Background: each strand of a pallet conveyor is driven by sprockets between two steel cheeks. The outer cheek stops high so that fitters can reach them. In service that gap must be closed to fingers.

- Datum: x from the conveyor's middle, y from the outer cheek's outside face toward the inner cheek, z from the floor.
- Outer cheek: 6 mm thick, lower edge at z = 540; it may be tapped. Bolt heads and chain tensioners stand on its outside face, within x = ±174 and above z = 569.
- Inner cheek: face at y = 96, x = ±215, down to z = 335. Above z = 600 both cheeks run on outward; below that, a post stands 20 mm beyond each end, its cap and the beam under it 15 mm.
- Sprockets at x = −55 and 126, z = 428; the chain's outside radius is 66. The one at 126 slides up to 11 mm outward as its chain wears. Above them, an idler's teeth reach x = −209 at z = 585.
- A frame beam runs across at y = −44, its top at z = 558. It hides anything lower from a screwdriver.
- The cover comes off with the conveyor in place.
- No load but a knock. 80 a year, the same part for both strands.

It is a tray, closed at the front, the bottom and both ends, folded from 2 mm DC01 sheet and powder coated. It carries nothing, so thin sheet is enough.

The tray is 430 mm wide, like the inner cheek, and its bottom lies at z = 335. That leaves 25 mm under the chain and about 21 mm beside the outer sprocket, or 10 mm once its chain is worn. Its ends stop 2 mm short of the inner cheek, too narrow a gap for a finger.

The frame beam decides the fixing. Screws below z = 558 would be out of reach, so two tabs, 32 mm wide, rise to z = 618. Each has two M6 screws, at z = 576 and 604. Under the outer cheek the end walls stop 2 mm short, so nothing hooks over it. If they stopped there over their whole depth, each end would be open between the cheeks from z = 538 to 600, and a finger that comes in past the post could touch the idler's teeth. So each end wall rises to z = 598 from y = 8 to y = 94, and its top is folded outward to x = ±226, or a finger could still pass up beside the post and over the wall. The wall clears the teeth by 4 mm and the lip clears the post's cap by 4 mm, too narrow for a finger, and the apron still slides down between the cheeks and the posts. With four screws out, the apron drops away downward and the conveyor stays put.

The model, in FreeCAD:

```python
"""Drive apron. Covers a strand's drive sprockets, and comes off downward; y = 0 lies on the outer cheek's outside face."""

import math

import FreeCAD as App
import Part
from FreeCAD import Vector

SIDES = (-1, 1)
CLEAR = {3: 3.4, 4: 4.5, 5: 5.5, 6: 6.6, 8: 9, 10: 11, 12: 13.5, 16: 17.5, 20: 22}  # ISO 273, medium
SKIN = 2
WALL = 6
BEAM_GAP = 90
OUTER_T = 6
DROP_X = 215
INNER_LOW = 335
OUTER_LOW = 540
APRON_TOP, APRON_TAB, APRON_SCREWS = 566, (32, 618), [(s * 195, z) for s in SIDES for z in (576, 604)]  # its screws lie above the cross beam
APRON_LIP = (226, 598)  # x and z to which the end walls rise between the cheeks and fold outward, against fingers


def block(x, y, z):
    """A box between two values of each of x, y and z."""
    return Part.makeBox(*(abs(b - a) for a, b in (x, y, z)), Vector(min(x), min(y), min(z)))


def holes(d, points, depth=WALL + 1):
    """Round bars along y at points of x and z, that reach depth to either side of y = 0."""
    return [Part.makeCylinder(d / 2, 2 * depth, Vector(x, -depth, z), Vector(0, 1, 0)) for x, z in points]


def outline(points, radii):
    """A polygon with a radius at each corner."""
    corners = []
    for i, (p, r) in enumerate(zip(points, radii)):
        if r:
            a = (points[i - 1] - p).normalize()
            b = (points[(i + 1) % len(points)] - p).normalize()
            half = a.getAngle(b) / 2
            reach = r / math.tan(half)
            middle = p + (a + b).normalize() * (r / math.sin(half) - r)
            corners.append((p + a * reach, middle, p + b * reach))
        else:
            corners.append((p, None, p))
    edges = []
    for i, (start, middle, end) in enumerate(corners):
        edges.append(Part.LineSegment(corners[i - 1][2], start).toShape())
        if middle is not None:
            edges.append(Part.Arc(start, middle, end).toShape())
    return Part.Face(Part.Wire(edges))


def fold(points, t, r, span):
    """Folded sheet of thickness t, left of the line through points as seen against span, with inside radius r; it is extruded by span."""
    line = [Vector(*p) for p in points]
    normal = Vector(span).normalize()
    ways = [(b - a).normalize() for a, b in zip(line, line[1:])]
    pairs = list(zip([ways[0], *ways], [*ways, ways[-1]]))
    left = [p + normal.cross(u + v) * (t / (1 + u.dot(v))) for p, (u, v) in zip(line, pairs)]
    turns = [u.cross(v).dot(normal) for u, v in pairs]
    near = [0 if abs(k) < 1e-6 else r + t * (k > 0) for k in turns]
    far = [0 if abs(k) < 1e-6 else r + t * (k < 0) for k in turns]
    return outline(line + left[::-1], near + far[::-1]).extrude(span)


deep, bend = OUTER_T + BEAM_GAP - 2, 2 * SKIN
half_x = DROP_X - bend
low = INNER_LOW + bend

front = fold([(-half_x, -SKIN, APRON_TOP), (-half_x, -SKIN, INNER_LOW), (-half_x, deep, INNER_LOW)],
             SKIN, SKIN, Vector(2 * half_x, 0, 0))
walls = fold([(-DROP_X, deep, low), (-DROP_X, -SKIN, low), (DROP_X, -SKIN, low), (DROP_X, deep, low)],
             SKIN, SKIN, Vector(0, 0, OUTER_LOW - 2 - low))
pieces = [walls]
for s in SIDES:
    pieces.append(block((s * half_x, s * (half_x - APRON_TAB[0])), (-SKIN, 0), (APRON_TOP, APRON_TAB[1])))
    rise = [(s * DROP_X, deep, OUTER_LOW - 2), (s * DROP_X, deep, APRON_LIP[1] - SKIN), (s * APRON_LIP[0], deep, APRON_LIP[1] - SKIN)]
    pieces.append(fold(rise[::s], SKIN, SKIN, Vector(0, OUTER_T + 2 - deep, 0)))
part = front.multiFuse(pieces).removeSplitter()

tab_corners = [e for e in part.Edges
               if abs(e.CenterOfMass.z - APRON_TAB[1]) < 1e-3 and abs(e.Length - SKIN) < 1e-3]
part = part.makeFillet(5, tab_corners)
part = part.cut(holes(CLEAR[6], APRON_SCREWS))

result = part
Part.show(result)
```
